Pouch edges are sealed between two heated jaws; this is the lower, hard one. Datum: middle of its underside; x right, y rear, z up, in mm.

The upper jaw's silicone face, 204 x 6, lands at y -7, z 24; the seam covers x ±100. Cells stop at y -13; the seam must start within 4. Below is mica on a steel holder. Sprung screws with M4 ends come up at x ±58, y ±7.5, and 4 mm dowels stand up 4 at x -23.5, 80.

Fit a 300 W cartridge, 10 x 200; an M6 thermocouple, 3 x 25, in the left end; a thermal fuse, 4 x 20, in the right, shut in by a keeper plate whose M3 screw enters that end at y -3, z 4; an earth lead behind.

Up to 220 °C, held within 3 K, and 200 °C within 6 minutes. The seam takes 601 to 853 N and needs 0.4 MPa. Wiped with alcohol. Yearly need: 300.

Heat has to spread evenly along 200 mm, so the jaw is copper, which conducts better than aluminium or steel. The block is 206 x 24 x 22 mm and weighs about 0.84 kg. Heating it by 180 K takes 0.84 x 385 x 180 = 58 kJ, or 3.2 minutes at 300 W before losses.

The rib is 200 x 6 mm and 2 mm high. At 601 N it gives 601 / 1,200 = 0.5 MPa. It starts 2 mm behind the jaw's front, 3 mm from the cell; in the middle of the block it would start 10 mm away.

The heater's bore goes right through, so that a dead cartridge can be driven out. Sensor and fuse lie about 3 mm from it.

Between the dowels the copper grows 103.5 x 17e-6 x 200 = 0.35 mm. So one dowel sits in an 8 mm slot.

The jaw is milled, deep drilled and nickel plated.

The model, in build123d:

```python
"""Lower jaw."""

from build123d import *

PITCH = {3: 0.5, 4: 0.7, 5: 0.8, 6: 1, 8: 1.25, 10: 1.5, 12: 1.75}
SIDES = (-1, 1)
SEAL_L, SEAL_W = 200, 6
JAW_L, JAW_W, JAW_H, RIB_H = 206, 24, 22, 2
NOSE_W = 10
SEAL_AHEAD = (JAW_W - NOSE_W) / 2  # nose and rib stand at the jaws' front, so that the seam lies close to the cell
JAW_SCREW_X, JAW_SCREW_Y = 58, 7.5  # where an evenly loaded bar on two supports bends least
JAW_SPOTS = [(i * JAW_SCREW_X, j * JAW_SCREW_Y) for i in SIDES for j in SIDES]
JAW_THREAD = 10
DOWEL_PILOT = 3.8
DOWEL_FREE = 4.03
DOWEL_SPOTS, DOWEL_SLOT = [(-23.5, 0), (80, 0)], (8, 4.05)  # a jaw is fixed at the first, and grows along a slot at the second
DOWEL_IN_JAW = 4
JAW_DOWEL_SEAT = DOWEL_IN_JAW + 1
REAMER_RUN_OUT = 0.6  # a dowel's seat is drilled so much deeper than it is reamed
HEATER_D = 10
HEATER_UP = 13
HEATER_SCREW_X = 97
PROBE_Y = 6
PROBE_UP = 5
PROBE_L = 25
PROBE_HOLE = 3.2
PROBE_THREAD = 8
FUSE_L = 20
FUSE_HOLE = 4.1
KEEPER_SCREW = (-3, 4)
END_THREAD = 7  # of the M3 holes in the jaws' ends
JAW_EARTH_X = 93
LOW = (Align.CENTER, Align.CENTER, Align.MIN)
HIGH = (Align.CENTER, Align.CENTER, Align.MAX)
UP, DOWN = Rot(0, 0, 0), Rot(180, 0, 0)
FRONT, REAR = Rot(90, 0, 0), Rot(90, 180, 0)
SIDEWAYS = {-1: Rot(0, -90, 0), 1: Rot(0, 90, 0)}


def at(x, y, z, facing=UP, turn=0):
    return Pos(x, y, z) * facing * Rot(0, 0, turn)


def block(x, y, z0, z1, mode=Mode.ADD):
    with Locations((0, 0, z0)):
        Box(x, y, z1 - z0, align=LOW, mode=mode)


def bore(d, depth):
    Cylinder(d / 2, depth, align=HIGH, mode=Mode.SUBTRACT)


def counterbore(d, depth, sink_d, sink):
    bore(d, depth)
    bore(sink_d, sink)


def tap_drill(d):
    return round(d - PITCH[d], 1)


def pilot_depth(d, depth):
    """A blind hole is drilled three pitches deeper than its thread."""
    return depth + 3 * PITCH[d]


def blind_thread(d, depth):
    counterbore(tap_drill(d), pilot_depth(d, depth), d, depth)


def dowel_seat(depth):
    counterbore(DOWEL_PILOT, depth + REAMER_RUN_OUT, DOWEL_FREE, depth)


def flank_threads(rear):
    """The M4 for the earth screw, its spare and the heater's set screw, as x and side; rear is the sign of y on the machine's rear side."""
    return [(JAW_EARTH_X, rear), (-JAW_EARTH_X, rear), (HEATER_SCREW_X, -rear)]


def jaw_bores(rear):
    """What both jaws have; the jaw's back lies on z = 0."""
    with Locations(at(JAW_L / 2, 0, HEATER_UP, SIDEWAYS[1])):
        bore(HEATER_D, JAW_L)  # H7, right through so that a dead heater can be driven out
    with Locations(at(-JAW_L / 2, PROBE_Y, PROBE_UP, SIDEWAYS[-1])):
        bore(PROBE_HOLE, PROBE_L)
        blind_thread(6, PROBE_THREAD)  # M6 thermocouple
    with Locations(at(JAW_L / 2, PROBE_Y, PROBE_UP, SIDEWAYS[1])):
        bore(FUSE_HOLE, FUSE_L)
    with Locations(at(JAW_L / 2, *KEEPER_SCREW, SIDEWAYS[1])):
        blind_thread(3, END_THREAD)
    with Locations(*[at(x, y, 0, DOWN) for x, y in JAW_SPOTS]):
        blind_thread(4, JAW_THREAD)
    with Locations(at(*DOWEL_SPOTS[0], 0, DOWN)):
        dowel_seat(JAW_DOWEL_SEAT)
    with BuildSketch(mode=Mode.PRIVATE) as slot:
        with Locations(DOWEL_SPOTS[1]):
            SlotOverall(*DOWEL_SLOT)
    extrude(slot.sketch, JAW_DOWEL_SEAT, mode=Mode.SUBTRACT)
    facing = {-1: FRONT, 1: REAR}
    with Locations(*[at(x, s * JAW_W / 2, HEATER_UP, facing[s]) for x, s in flank_threads(rear)]):
        bore(4, JAW_W / 2)


with BuildPart() as jaw:
    block(JAW_L, JAW_W, 0, JAW_H)
    with Locations((0, -SEAL_AHEAD)):
        block(SEAL_L, SEAL_W, JAW_H, JAW_H + RIB_H)
    jaw_bores(1)

result = jaw.part
```
